- A cross beam on a cart's deck carries long steel goods. It is 170 mm high overall and 1750 long, with an upright web 8 thick. This part is its top, and the same part is its bottom.
- Worst load: 110 kN at crane set-down, possibly from one heavy piece in the middle, with supports 605 to each side.
- Datum: the beam's centre. Two upright sockets for side posts, 88.9 in diameter, stand 77 to one side of the centreline and 765 out from the middle.
- Each socket has a cap plate, 140 wide along the beam and 10 thick, flush with the top. Its near edge is 17 from the beam's centreline, and it is joined to this part.
- Four a cart, 240 a year.

One heavy piece in the middle bends the beam with 110 kN x 1210 / 4 = 33 kNm. With flange centres 160 apart, each flange carries 208 kN. A strip 88 x 10 mm sees 236 MPa even if the web is ignored, so I use S355 rather than mild steel.

The socket's wall comes to 33 mm from the centreline and would cut into an 88 mm strip, whose edge is at 44. Two notches, 27 deep and 140.5 long, make room. They leave 61 mm of width and take the cap plates with a small gap for the weld. They lie outside the supports, where the bending is low.

The lower flange needs the notch for the socket, the upper one for the cap, so one laser-cut outline serves both places. Flat plate needs no further work before welding.

The part in CadQuery (millimetres):

```python
"""Notched flange.

The origin is the middle of this plate's underside, not the beam's centre; y runs along the beam, and the sockets stand toward -x.
"""

import cadquery as cq

BOLSTER_X = 1792
BOLSTER_LENGTH = 1750
FLANGE_W = 88
FLANGE_T = 10
STAKE_X = 1715
STAKE_Y = 765
CAP_W = 140
CAP_IN = 70
CAP_OUT = 60
WELD_GAP = 0.5


def make_bolster_flange():
    return cq.Workplane("XY").box(
        FLANGE_W, BOLSTER_LENGTH, FLANGE_T, centered=(True, True, False)
    )


notch_x = STAKE_X - BOLSTER_X + (CAP_OUT - CAP_IN) / 2

notches = (
    cq.Workplane("XY")
    .pushPoints([(notch_x, side * STAKE_Y) for side in (-1, 1)])
    .rect(CAP_IN + CAP_OUT, CAP_W + WELD_GAP)
    .extrude(FLANGE_T)
)

result = make_bolster_flange().cut(notches)
```
